- A machine's control pendant hangs from a horizontal arm and is turned by hand through 105 degrees. It must stay where it is left.
- This part sits at two places on the pendant's vertical stem, 40 mm in diameter: under the arm's 4 mm steel wall, on a 74 mm collar, and above that wall, under a 58 mm lock nut. The hole in the wall is 40.1 mm.
- A stop pin 8 mm in diameter rises from the collar, 29.5 mm from the stem's axis, and passes the lower place into a slot in the wall.
- The pendant weighs 19 kg, with its centre about 180 mm from the axis, so it tilts the joint with 34 N m.
- No grease; some coolant mist.
- 800 a year.

Steel turning on painted steel would scrape and jerk, so I put acetal between them. It slides evenly when dry and isn't harmed by coolant.

The stop pin limits the outside. Its near edge is 29.5 - 4 = 25.5 mm from the axis, so a 50 mm washer passes with 0.5 mm to spare. The bore is 40.2 mm, free on the stem. That leaves 694 mm² of face.

If both washers share the tilt, each takes 17 N m. A ring of this size stays in contact all round under about 1.7 kN. The pendant's weight takes 0.2 kN off the lower one, so the nut has to pull with 1.9 kN. The mean pressure is then at most 2.7 MPa and the highest about 5 MPa, which is modest for acetal.

The thickness is 2 mm. The pin has to bridge the lower washer, so a thicker one would lengthen its lever. A flat ring with no other features can be cut straight from sheet, and one size serves both places.

The model, in build123d:

```python
"""Friction washer."""

from build123d import *

HERE = Location()


def corners(us, vs, r=0):
    return [(us[0], vs[0], r), (us[1], vs[0], r), (us[1], vs[1], r), (us[0], vs[1], r)]


def revolved(profile):
    """A profile of (diameter, z) revolved about z; a point's third number chamfers that corner."""
    spots, section = [Vector(d / 2, 0, z) for d, z, *_ in profile], []
    for before, spot, after, (_, _, *chamfer) in zip(spots[-1:] + spots, spots, spots[1:] + spots, profile):
        section += [spot + (other - spot).normalized() * chamfer[0] for other in (before, after)] if chamfer and chamfer[0] else [spot]
    return Solid.revolve(Face(Wire.make_polygon(section)), 360, Axis.Z)


def turned(profile, mode=Mode.ADD, at=HERE):
    add(at * revolved(profile), mode=mode)


STEM_D = 40
FRICTION_T = 2
bore = STEM_D + 0.2
outside = 50
length = FRICTION_T
chamfer = 0

with BuildPart() as part:
    turned(corners((bore, outside), (0, length), chamfer))

result = part.part
```
